We need a mount for the top of a small rover's shock absorber, standing out from the body's bulkhead.

- Bulkhead: a flat upright plate, 10 mm thick, with two 4.5 mm holes side by side, 22 mm apart. Screws come from behind.
- Shock: a ball eye, its ball 14 mm wide with a 5.1 mm bore. The ball's centre is 35 mm out from the plate, midway between the two holes and level with them. An M5 screw enters from the outer end, square to the plate.
- The ring round the ball is 16 mm across, and 11 mm down the shock from the ball's centre the damper widens to 22 mm, with a 1.5 mm chamfer on that edge. The shock's lower end leans away from the rover's middle, 22 degrees from upright at full droop and 36 at full bump, and also out from the plate, by 7 degrees at full droop and 9 at full bump. So ring and damper swing about 15 degrees sideways; keep clear of both.
- Worst load: 830 N at the ball, when one wheel takes the whole rover at full bump while sliding sideways. It acts upward and toward the rover's middle.
- Number a year: 800.

The ball is 14 mm wide with its centre 35 mm out, so the bracket must end 28 mm from the plate. A stub milled from 6061 bar does it, tapped M4 twice in the foot and M5 in the tip.

The foot is 36 mm wide to span the two screws, and 14 mm high. The sides run straight for half the length and then taper to 12 mm at the tip, which keeps the corners away from the damper's wide end: at full bump it would pass square ones by less than half a millimetre.

About 0.8 of the 830 N acts upward. At 35 mm that is 23 N m, which tries to tip the foot over its 14 mm height. The screws sit 7 mm from the edge, so they share 3.3 kN, or 1.7 kN each; the sideways part adds roughly 0.6 kN to one. A tightened M4 holds that. The foot itself sees under 30 MPa. All threads are 12.5 mm deep, and the part is anodised.

The model, in CadQuery:

```python
"""Shock bracket."""

import cadquery as cq

SHOCK_TOP = (74, 216, 226)
BALL_W = 14
BRACKET_T, BRACKET_W, BRACKET_SCREW_X = 14, 36, 11
BODY_END = 181
PITCH = {3: 0.5, 4: 0.7, 5: 0.8, 6: 1}
SIGNS = (-1, 1)
BRACKET_L = SHOCK_TOP[1] - BALL_W / 2 - BODY_END


def tapped(face, places, d, depth):
    """A blind thread, its core drilled three pitches deeper."""
    return face.pushPoints(places).cboreHole(d - PITCH[d], d, depth, depth + 3 * PITCH[d])


BRACKET_OUTLINE = [
    (BRACKET_W / 2, 0),
    (BRACKET_W / 2, BRACKET_L / 2 + 1),
    (BRACKET_T / 2 - 1, BRACKET_L),
    (-(BRACKET_T / 2 - 1), BRACKET_L),
    (-BRACKET_W / 2, BRACKET_L / 2 + 1),
    (-BRACKET_W / 2, 0),
]
BRACKET_TAP_DEPTH = 12.5


def make_shock_bracket():
    bracket = (
        cq.Workplane("XY", origin=(0, 0, -BRACKET_T / 2))
        .polyline(BRACKET_OUTLINE)
        .close()
        .extrude(BRACKET_T)
        .edges("|Z and (not (<Y or >Y))")
        .fillet(3)
    )
    bottom = bracket.faces("<Y").workplane(origin=(0, 0, 0))
    bracket = tapped(bottom, [(s * BRACKET_SCREW_X, 0) for s in SIGNS], 4, BRACKET_TAP_DEPTH)
    top = bracket.faces(">Y").workplane(origin=(0, BRACKET_L, 0))
    return tapped(top, [(0, 0)], 5, BRACKET_TAP_DEPTH)


result = make_shock_bracket()
```
